A sail winch in a model boat drives a closed loop of 0.6 mm braided line, and your pulley turns it at the far end. It spins on a fixed aluminium journal, 5.9 in diameter, standing on a shoulder. The journal's length will be cut to suit.

Heights are from that shoulder. The loop's return line goes half way round at 6.5, under about 2 N. The sheet, which hauls the sails, turns a right angle at 2.5 and can see 130 N when the winch stalls. Both lines must run about 8.4 from the journal's axis to stay parallel with those on the drum. They always move together at the same speed. A slack line must not wander from one level to the other.

It's damp in there and nobody will oil it. We need 40 a year.

Acetal runs on aluminium without oil and hardly swells in the damp. At 40 a year it is simply turned from bar.

The sheet's two legs pull at right angles, so the stalled winch loads the pulley with 130 x 1.414 = 184 N. On a 6 mm bore, 9 wide, that averages 3.4 MPa and, with the sheet's groove 2 off the middle, peaks near 8, which acetal stands at this slow, occasional turning. The bore leaves 0.1 of play on the journal.

Both grooves have a 16 mm floor, which puts the middle of the line 8.3 from the axis. Being equal, they let both lines roll at one speed without slipping. The grooves are 2 wide, centred at 2.5 and 6.5, with a 2 mm rib between them. The outside is 22, so each groove is 3 deep, five times the line's thickness, and a slack turn has a wall to climb. Bevels of 0.4 clean up the outer edges and the bore.

CAD program (build123d, mm):

```python
"""Return pulley. The loop returns round its upper groove; the lower one turns the sheet through a right angle."""

from build123d import *

BEVEL = 0.4
DRUM_D = 16
DRUM_GROOVE = 3
GROOVE_PITCH = DRUM_GROOVE + 1
PULLEY_D, PULLEY_WIDTH, PULLEY_BORE, PULLEY_GROOVE = 22, 9, 6, 2
UPRIGHT = (Align.CENTER, Align.CENTER, Align.MIN)

with BuildPart() as pulley:
    Cylinder(PULLEY_D / 2, PULLEY_WIDTH, align=UPRIGHT)
    with Locations(*[(0, 0, (PULLEY_WIDTH + k * GROOVE_PITCH) / 2) for k in (-1, 1)]):
        Cylinder(PULLEY_D / 2, PULLEY_GROOVE, mode=Mode.SUBTRACT)
        Cylinder(DRUM_D / 2, PULLEY_GROOVE)
    Hole(PULLEY_BORE / 2)
    ends = pulley.edges().filter_by(GeomType.CIRCLE).group_by(Axis.Z)
    chamfer(ends[0] + ends[-1], BEVEL)

result = pulley.part
```
